This is the water end of a three-plunger pump, holding 241 bar in pulses, with fresh water up to 60 °C. Datum: crankcase face on the middle plunger's axis; y forward, z up, in mm.
- Plungers Ø18 at x 0, ±35; their ends reach y 53.5.
- Round each plunger: a seal case with flange Ø34.6 to y 4 and body Ø29.95 to y 18.5, sealed by a 2 mm O-ring; then Ø24 packings and adapter, ending at y 30.5. A groove round the case at y 14.2–16.85 collects weepage, which must return to the supply.
- Eight M8 × 70 screws at x ±17.5, ±52.5, z ±18.5, with 14 mm left for the crankcase.
- An inlet and a discharge valve per cylinder, each in a Ø20 bore 41 deep over a Ø11 throat, closed by an M22 × 1 plug with a Ø32 flange, reached from outside and standing 13 proud.
- Supply 1/2 NPT and delivery 3/8 NPT, from either side.
- Mounting plate at z −70.
- The crankcase face ends at z −26.5; below it, the inlet ports' bosses may reach back to y −1.75.
- 8,000 a year.

Pressure, warm water and many crossing bores point to brass. CW617N is hot forged in dies that close along the plungers, with 1.5 to 2.5° draft, then milled, drilled and given 5 µm of nickel.

An upright inlet valve below the chamber would need 18 + 41 + 13 = 72 mm and hit the mounting plate, so the inlet valves lie horizontally and open to the front. The discharge valves stand upright. One drilling line from each tower makes valve bore, throat and a 10 mm riser down to the inlet valve.

A 15 mm supply gallery and a 9 mm delivery gallery run from side to side, each with a port at both ends. A 4 mm drilling, 22° off vertical, leads weepage from each seal case to the inlet valve's throat.

The 22 mm chambers stand 13 mm apart. Round a Ø20 valve bore in its Ø37 tower, the hoop stress is 24.1 × (18.5² + 10²)/(18.5² − 10²) = 44 MPa. It is higher where bores cross, which needs a fatigue test.

The model, in CadQuery:

```python
"""Head. The origin is on the crankshaft's axis, 131.5 mm behind the crankcase face; forward is -y, and places "ahead" count from that axis."""

from math import cos, radians, sin, tan
import cadquery as cq

PITCH = 35
CYLINDERS = (-PITCH, 0, PITCH)
DRAFT = 1.5
LEAN = tan(radians(DRAFT))
LEAD_IN = 0.4  # of a bore that a seal is pushed into, at 30 degrees
NPT_1_2, NPT_3_8 = (21, 1.814, 18.5), (16.9, 1.411, 15)
M22_FINE = (22, 1, 21)
CASE_FRONT = 131.5
HEAD_SCREWS = [(i * PITCH / 2, z) for z in (18.5, -18.5) for i in (-3, -1, 1, 3)]
HEAD_BACK, HEAD_SEAT, HEAD_HALF, PAD_HALF, PAD_FRONT, WEB_FRONT = 140, 187.5, 66, 56.5, 175, 185
OUTLET_AT, OUTLET_Z, OUTLET_BOSS_D = 169, 35, 26.5
INLET_AT, INLET_Z, INLET_BOSS_D = 145, -37, 30.5
TOWER_AT, TOWER_R, TOWER_TOP = 172, 18.5, 59
INLET_VALVE_Z, INLET_VALVE_R, INLET_VALVE_FACE = -36, 20, 199
DOME_R, DOME_TOP, SCREW_BOSS_R, SPOT_FACE_D, END_FACE_D = 17, 197, 8.7, 16, 18
PARTING = ((3, 170.5), (-3, INLET_AT))  # the forging's seam steps between these (height, ahead)
FORGE_STOCK, FORGE_DRAFT = 1.5, 2.5
FORGE_LEAN = tan(radians(FORGE_DRAFT))
FLASH_W, FLASH_HEIGHT, PORT_CHAMFER = 2, 0.6, 1
VALVE_D, VALVE_DEPTH, THROAT_D = 20, 41, 11
VALVE_BORE = ((M22_FINE[0], 12), (M22_FINE[2], 13.5), (VALVE_D, VALVE_DEPTH))
PLUNGER_BORE, FLANGE_ROOM = ((30, 10.3), (24, 22), (22, 47)), (35.5, 5)
OUTLET_BORE = ((NPT_3_8[0], 14), (NPT_3_8[2], 16.5))  # 3/8 NPT
INLET_BORE = ((NPT_1_2[0], 18), (NPT_1_2[2], 21))  # 1/2 NPT
OUTLET_GALLERY, INLET_GALLERY, RISER, HEAD_SCREW_D = 9, 15, (10, 89), 8.6
RETURN_AT, RETURN_ANGLE, RETURN_HOLE = 147.3, 22, (4, 20)


def rounded(points):
    """A sketch through (u, v) corners; a third number rounds that corner."""
    outline = cq.Sketch().polygon([p[:2] for p in [*points, points[0]]])
    for u, v, r in (p for p in points if len(p) == 3):
        outline = outline.reset().vertices(cq.selectors.NearestToPointSelector((u, v, 0))).fillet(r)
    return outline.reset()


def mirrored(half):
    """A whole outline from its right half."""
    return [*half, *[(-u, *rest) for u, *rest in reversed(half) if u]]


def turned(profile, plane):
    """A (radius, height) profile revolved about the plane's normal."""
    part = cq.Workplane("XZ").placeSketch(rounded(profile)).revolve(360, (0, 0, 0), (0, 1, 0))
    return part.solids().val().moved(cq.Location(plane))


def drilled(at, along, steps, point=0):
    """The room of a stepped hole; with point, it ends in the cone of a 140 degree drill."""
    profile, start = [(0, 0)], 0
    for d, depth in steps:
        profile += [(d / 2, start), (d / 2, depth)]
        start = depth
    return turned([*profile, (0, start + point * d / 2 * tan(radians(20)))], cq.Plane(at, normal=along))


def lead_in(at, along, d, depth=0, width=LEAD_IN, angle=30):
    """The room of the chamfer where a bore of diameter d begins."""
    end = depth + width / tan(radians(angle))
    return turned([(0, depth), (d / 2 + width, depth), (d / 2, end), (0, end)], cq.Plane(at, normal=along))


def blended(a, b, radius):
    """Two bodies joined by a fillet all round."""
    both = a.fuse(b).clean().Solids()[0]
    old = cq.Compound.makeCompound([*a.Edges(), *b.Edges()])
    joint = [e for e in both.Edges() if cq.Vertex.makeVertex(*e.positionAt(0.4).toTuple()).distance(old) > 1e-3]
    return both.fillet(radius, joint)


def bodies(shapes):
    """Several solids on one workplane."""
    return cq.Workplane("XY").newObject(list(shapes))


def head_forging():
    """The head as it leaves the dies, which close along the plungers."""

    def along(x, z, seam):
        return cq.Plane((x, 0, z), (0, 0, seam), (0, -1, 0))

    def port(d, u, z, seam):
        profile = [(0, -68), (d / 2 - 3, -68), (d / 2, -65), (d / 2, 65), (d / 2 - 3, 68), (0, 68)]
        return turned(profile, cq.Plane((0, -u, z), seam, (1, 0, 0)))

    def screw_boss(x, z):
        seam, rear, front = PARTING[z < 0][1], CASE_FRONT - 1, HEAD_SEAT + 1
        profile = [
            (0, rear),
            (SCREW_BOSS_R - (seam - rear) * FORGE_LEAN, rear),
            (SCREW_BOSS_R, seam),
            (SCREW_BOSS_R - (front - seam) * FORGE_LEAN, front),
            (0, front),
        ]
        return turned(profile, along(x, z, -1 if z > 0 else 1))

    # discharge valves
    plan = (
        cq.Sketch()
        .push([(x, -TOWER_AT) for x in CYLINDERS])
        .circle(TOWER_R)
        .reset()
        .clean()
        .vertices(cq.selectors.BoxSelector((-PITCH / 2 - 1, -TOWER_AT - 10, -1), (PITCH / 2 + 1, -TOWER_AT + 10, 1)))
        .fillet(3.5)
        .reset()
    )
    towers = (
        cq.Workplane("XY", origin=(0, 0, 14))
        .placeSketch(plan)
        .extrude(TOWER_TOP + FORGE_STOCK - 14)
        .faces("<Z")
        .edges()
        .fillet(8)
        .faces(">Z")
        .edges()
        .fillet(4.5)
    )
    upper = blended(towers.solids().val(), port(OUTLET_BOSS_D, OUTLET_AT, OUTLET_Z, (0, 1, 0)), 3)
    upper = blended(upper, cq.Compound.makeCompound([screw_boss(x, z) for x, z in HEAD_SCREWS if z > 0]), 1.5)

    # inlet valves
    rear, front = INLET_AT - 9, INLET_VALVE_FACE + FORGE_STOCK
    barrel = [
        (0, rear),
        (INLET_VALVE_R - 9 * FORGE_LEAN, rear, 6),
        (INLET_VALVE_R, INLET_AT),
        (INLET_VALVE_R - (front - INLET_AT) * FORGE_LEAN, front, 3.5),
        (0, front),
    ]
    barrels = [turned(barrel, along(x, INLET_VALVE_Z, 1)) for x in CYLINDERS]
    lower = blended(barrels[1], cq.Compound.makeCompound(barrels[::2]), 3)
    lower = blended(lower, port(INLET_BOSS_D, INLET_AT, INLET_Z, (0, 0, 1)), 2.5)

    # web, with a flat pad at each side
    sections = []
    for z, seam in ((22, PARTING[0][1]), *PARTING, (-23.5, PARTING[1][1])):
        outline = mirrored([
            (PAD_HALF - (seam - HEAD_BACK) * LEAN, -HEAD_BACK),
            (PAD_HALF, -seam),
            (PAD_HALF - (PAD_FRONT - seam) * LEAN, -PAD_FRONT),
            (53, -PAD_FRONT - 0.3),
            (47.5, -WEB_FRONT),
        ])
        sections.append(cq.Wire.makePolygon([cq.Vector(u, v, z) for u, v in outline], close=True))
    above = cq.Workplane(cq.Plane((0, -HEAD_BACK, 19.5), normal=(0, LEAN, 1))).box(300, 300, 20, centered=(True, True, False))
    head = cq.Workplane(obj=cq.Solid.makeLoft(sections, True)).cut(above)

    # ridge of the trimmed flash, along the seam on each pad
    for s in (-1, 1):
        line = [
            cq.Vector(s * (PAD_HALF + FLASH_HEIGHT - FLASH_W / 2), -seam, z)
            for z, seam in ((9, PARTING[0][1]), *PARTING, (-9, PARTING[1][1]))
        ]
        ridge = (
            cq.Workplane("XY", origin=line[0].toTuple())
            .polygon(4, FLASH_W)
            .sweep(cq.Wire.makePolygon(line), transition="right")
        )
        head = head.union(ridge)

    # blends round the domes
    collar = [
        (0, PAD_FRONT),
        (DOME_R + 2.2, PAD_FRONT),
        (DOME_R + 2, WEB_FRONT - 0.2),
        (DOME_R - 0.6, WEB_FRONT + 0.2, 2),
        (DOME_R - 2, WEB_FRONT + 4),
        (0, WEB_FRONT + 4),
    ]
    collars = bodies(turned(collar, along(x, 0, 1)) for x in CYLINDERS).combine()
    head = head.union(collars.intersect(cq.Workplane("XY").box(93, 500, 60)))

    # domed ends of the chambers
    dome = [(0, TOWER_AT), (DOME_R + 0.4, TOWER_AT), (DOME_R - 0.3, DOME_TOP - 1, 13.5), (0, DOME_TOP)]
    for x in CYLINDERS:
        head = head.union(bodies([turned(dome, along(x, 0, 1))]))

    head = head.union(bodies([upper, lower, *[screw_boss(x, z) for x, z in HEAD_SCREWS if z < 0]]))

    # blends under the lower screw bosses
    blend = (
        cq.Sketch()
        .push([(x, INLET_VALVE_Z) for x in CYLINDERS])
        .circle(INLET_VALVE_R - 0.2)
        .push([cq.Location(cq.Vector(x, z, 0), cq.Vector(0, 0, 1), 90) for x, z in HEAD_SCREWS if z < 0])
        .circle(SCREW_BOSS_R - 0.2)
        .push([(0, -26)])
        .rect(2 * PITCH, 10)
        .reset()
        .clean()
        .vertices(cq.selectors.BoxSelector((-100, -30, -1), (100, -12, 1)))
        .fillet(2)
        .reset()
    )
    head = head.union(
        cq.Workplane("XZ", origin=(0, -INLET_AT - 1, 0))
        .placeSketch(blend)
        .extrude(WEB_FRONT - INLET_AT - 1.5, taper=FORGE_DRAFT)
    )

    # round pad on the middle tower
    pad = [(0, TOWER_AT), (5, TOWER_AT), (4.5, TOWER_AT + TOWER_R + 0.4), (0, TOWER_AT + TOWER_R + 0.4)]
    return head.union(bodies([turned(pad, along(0, OUTLET_Z - 1, 1))]))


def return_passage(x):
    """Start and direction of the drilling that leads weepage from a seal case back to the inlet."""
    way = cq.Vector(0, -sin(radians(RETURN_ANGLE)), -cos(radians(RETURN_ANGLE)))
    return cq.Vector(x, -RETURN_AT, -PLUNGER_BORE[0][0] / 2) - way, way


def make_head():
    cuts = [
        cq.Workplane("XY", origin=(0, -TOWER_AT, TOWER_TOP + 5)).box(130, 50, 10).val(),
        cq.Workplane("XY", origin=(0, -INLET_VALVE_FACE - 5, INLET_VALVE_Z)).box(130, 10, 50).val(),
    ]
    for s in (-1, 1):
        cuts.append(cq.Workplane("XY", origin=(s * (HEAD_HALF + 5), -160, 0)).box(10, 80, 120).val())
        for u, z, bore in ((OUTLET_AT, OUTLET_Z, OUTLET_BORE), (INLET_AT, INLET_Z, INLET_BORE)):
            port = (s * HEAD_HALF, -u, z), (-s, 0, 0)
            cuts.append(drilled(*port, bore, 1).fuse(lead_in(*port, bore[0][0], 0, PORT_CHAMFER, 45)).clean())
    for d, u, z in ((OUTLET_GALLERY, OUTLET_AT, OUTLET_Z), (INLET_GALLERY, INLET_AT, INLET_Z)):
        cuts.append(drilled((-HEAD_HALF, -u, z), (1, 0, 0), [(d, 2 * HEAD_HALF)]))
    for x, z in HEAD_SCREWS:
        cuts += [
            drilled((x, -CASE_FRONT, z), (0, 1, 0), [(END_FACE_D, 3)]),
            drilled((x, -HEAD_SEAT - 15, z), (0, 1, 0), [(SPOT_FACE_D, 15), (HEAD_SCREW_D, 75)]),
        ]
    for x in CYLINDERS:
        plunger = (x, -HEAD_BACK, 0), (0, -1, 0)
        tower = (x, -TOWER_AT, TOWER_TOP), (0, 0, -1)
        barrel = (x, -INLET_VALVE_FACE, INLET_VALVE_Z), (0, 1, 0)
        cuts += [
            drilled(*plunger, PLUNGER_BORE, 1)
            .fuse(lead_in(*plunger, PLUNGER_BORE[0][0]), lead_in(*plunger, PLUNGER_BORE[1][0], PLUNGER_BORE[0][1]))
            .clean(),
            drilled((x, -CASE_FRONT, 0), (0, -1, 0), [FLANGE_ROOM]),
            drilled(*return_passage(x), [RETURN_HOLE], 1),
        ]
        for valve, beyond in (
            (tower, [(THROAT_D, TOWER_TOP), RISER]),
            (barrel, [(THROAT_D, INLET_VALVE_FACE - INLET_AT)]),
        ):
            bore = drilled(*valve, (*VALVE_BORE, *beyond), 1)
            cuts.append(bore.fuse(lead_in(*valve, VALVE_D, VALVE_BORE[1][1])).clean())
    return head_forging().cut(bodies(cuts))


result = make_head()
```
